The sliding cutter housing of a robotic mower hangs from a height screw by this cover, which also lets the motor's warm air out into a dry chassis. With z = 0 at the housing's rim, z up, the housing is 76.8 mm in bore and takes four 2.9 mm screws on a radius of 46.5 at 45 degrees to the axes. A standard M12 nut, 18 across flats, must sit on the centre line from z = 9 to 19.8 and carry 40 N; a 15 mm washer on the screw's tip comes up to its underside, and a 16 mm shoulder comes down to its top. A cable grommet for a 12 mm hole in a 3 mm wall goes at (27, 0). At (0, 33) stands a 5.5 mm gauge pin, with its shoulder at z = 9 and a snap foot, for a 4.6 mm hole, that hooks under z = 0. The yearly need is 20,000.

The nut must neither turn nor pull out, so I mould the lid round it in glass-filled PP. No retaining plate or screws are needed.

- **Nut tower:** a hexagonal wall about 3 mm thick, with 2.5 mm of plastic under the nut and 3 mm over it. A 16.8 mm bore lets washer and shoulder reach the nut itself, so metal stops on metal. The ring that carries the nut's flat face is 33 mm², so 40 N presses with 1.2 MPa.
- **Plate:** 3 mm thick, which also suits the grommet. Four ribs, 5 mm high, run from the tower toward the screws and carry the pull outward.
- **Centring:** a short spigot enters the housing with about 0.5 mm of room all round.
- **Air:** two windows lie on the sides that cable and gauge leave free.
- **Gauge:** a boss up to z = 13 steadies the pin above its shoulder, and its mouth is chamfered to lead the pin in.

CAD program (build123d, mm):

```python
"""Cup lid. Hangs the cup, which is the sliding cutter housing, on the height screw's nut, round which it is moulded; its windows let the motor's heat out into the chassis. Heights are the mower's, from the ground: the cup's rim, z = 0 in the brief, lies at z = 143 (CUP_TOP)"""

import math
from build123d import *

LEAD_IN = 0.6  # chamfer at the mouth of a seat or bore
SMALL_CLEAR_D = 3.2
GROMMET_HOLE = 12
GUARD_Z = 54
GUARD_T = 2.5
CUP_Z = GUARD_Z + GUARD_T
CUP_D = 80
CUP_WALL = 2.5
CUP_TOP = 143
CUP_DRAFT = 0.6
CUP_FLANGE_T = 3
CUP_SCREW_R = 46.5
CUT_CABLE_AT = (27, 0)
GAUGE_AT = (0, 33)
GAUGE_D = 5.5
LEAD_D = 12
NUT_AF, NUT_H, NUT_Z = 18, 10.8, 152
LEAD_BODY_D = 16


def tan(degrees):
    return math.tan(math.radians(degrees))


def polar(r, degrees):
    return r * math.cos(math.radians(degrees)), r * math.sin(math.radians(degrees))


def both(half):
    """A symmetric outline, from the corners of its half at +y."""
    return [*half, *((x, -y, r) for x, y, r in reversed(half))]


def oblong(x0, x1, half, r=0):
    return both([(x0, half, r), (x1, half, r)])


def outline(corners, grow=0):
    """The face within corners (x, y, radius), larger by grow all round."""
    points = [Vector(x, y) for x, y, _ in corners]
    hand = math.copysign(1, sum(a.cross(b).Z for a, b in zip(points, points[1:] + points[:1])))
    runs = []
    for before, p, after, (*_, r) in zip(points[-1:] + points, points, points[1:] + points[:1], corners):
        u, v = (p - before).normalized(), (after - p).normalized()
        p += (u + v).cross(Vector(0, 0, hand)) * (grow / (1 + u.dot(v)))
        r = r and max(r + grow * math.copysign(1, hand * u.cross(v).Z), 0.2)
        half_turn = math.radians(u.get_angle(v)) / 2
        reach = r * math.tan(half_turn)
        runs.append((p - u * reach, p + (v - u).normalized() * r * (1 / math.cos(half_turn) - 1), p + v * reach) if r else (p,))
    edges = []
    for run, following in zip(runs, runs[1:] + runs[:1]):
        edges += [Edge.make_three_point_arc(*run)] if len(run) > 1 else []
        edges.append(Edge.make_line(run[-1], following[0]))
    return Face(Wire(edges))


def block(corners, z0, z1, grow=0, draft=1):
    """An outline at z0, drawn to z1, toward which it narrows by the draft."""
    face = outline(corners, grow).moved(Pos(0, 0, z0))
    if not draft:
        return Solid.extrude(face, (0, 0, z1 - z0))
    far = outline(corners, grow - abs(z1 - z0) * tan(draft)).moved(Pos(0, 0, z1))
    return Solid.make_loft([face.outer_wire(), far.outer_wire()], ruled=True)


def post(d, z0, z1, draft=0):
    """A boss or hole of diameter d at z0, narrowing toward z1 by the draft."""
    plane, h = Plane((0, 0, z0), x_dir=(1, 0, 0), z_dir=(0, 0, z1 - z0)), abs(z1 - z0)
    return Solid.make_cone(d / 2, d / 2 - h * tan(draft), h, plane) if draft else Solid.make_cylinder(d / 2, h, plane)


def mouth(d, z, way, size=LEAD_IN):
    """The lead-in of a bore of diameter d, which opens at z and runs up (1) or down (-1)."""
    return post(d + 2 * size, z, z + way * (size + 0.2), 45)


def turned(profile):
    """A solid of revolution about z, from its corners (r, z) or (r, z, radius)."""
    return Solid.revolve(Plane.XZ * outline([(*p, 0)[:3] for p in profile]), 360, Axis.Z)


def hexagon(flats):
    return [(*polar(flats / math.sqrt(3), 60 * k), 0) for k in range(6)]


CUT, KEEP = Mode.SUBTRACT, Mode.INTERSECT


def cup_r(z):
    """The motor cup's outer radius at that height."""
    return CUP_D / 2 + (z - CUP_Z) * tan(CUP_DRAFT)


CUP_RIM_R = CUP_SCREW_R + 3.5
CUP_SCREWS = [polar(CUP_SCREW_R, 45 + 90 * k) for k in range(4)]
GAUGE_SEAT_Z = CUP_TOP + 9
GAUGE_BOSS_Z = CUP_TOP + 13
GAUGE_HOLE = 4.6


def nut(d, flats, height):
    with BuildPart() as part:
        add(block(hexagon(flats), 0, height, draft=0))
        add(turned([(d / 2, 0), (flats / 2, 0), (flats * 0.6, flats * 0.07), (flats * 0.6, height - flats * 0.07), (flats / 2, height), (d / 2, height)]), mode=KEEP)
    return part.part


top, roof = CUP_TOP + CUP_FLANGE_T, NUT_Z + NUT_H
with BuildPart() as lid:
    add(post(2 * CUP_RIM_R, CUP_TOP, top, 1))
    spigot = 2 * (cup_r(CUP_TOP) - CUP_WALL) - 1
    add(post(spigot, CUP_TOP, CUP_TOP - 3, 3) - post(spigot - 4, CUP_TOP, CUP_TOP - 3, -3))
    add(block(hexagon(NUT_AF + 6.2), top, roof + 3))
    with PolarLocations(0, 4, 45):
        add(block(oblong(NUT_AF / 2 + 1.8, CUP_SCREW_R - 7, 1), top, top + 5))
    add(block(hexagon(NUT_AF + 0.9), CUP_TOP, NUT_Z - 2.5, draft=2), mode=CUT)
    add(nut(LEAD_D, NUT_AF, NUT_H).moved(Pos(0, 0, NUT_Z)), mode=CUT)
    add(post(LEAD_BODY_D + 0.8, CUP_TOP, roof + 3), mode=CUT)
    with Locations(*CUP_SCREWS):
        add(post(SMALL_CLEAR_D, CUP_TOP, top), mode=CUT)
    with Locations(CUT_CABLE_AT):
        add(post(GROMMET_HOLE, CUP_TOP, top), mode=CUT)
    with Locations(GAUGE_AT):
        add(post(GAUGE_D + 4.4, top, GAUGE_BOSS_Z, 1))
        add(post(GAUGE_HOLE, CUP_TOP, GAUGE_SEAT_Z, -0.5), mode=CUT)
        add(post(GAUGE_D + 0.3, GAUGE_SEAT_Z, GAUGE_BOSS_Z, -1) + mouth(GAUGE_D + 0.4, GAUGE_BOSS_Z, -1, 1), mode=CUT)
    with PolarLocations(0, 2, 180, 180):
        add(block(both([(16.5, 10, 2), (29, 18.5, 3), (36.5, 4, 6)]), CUP_TOP, top, draft=-2), mode=CUT)

result = lid.part
```
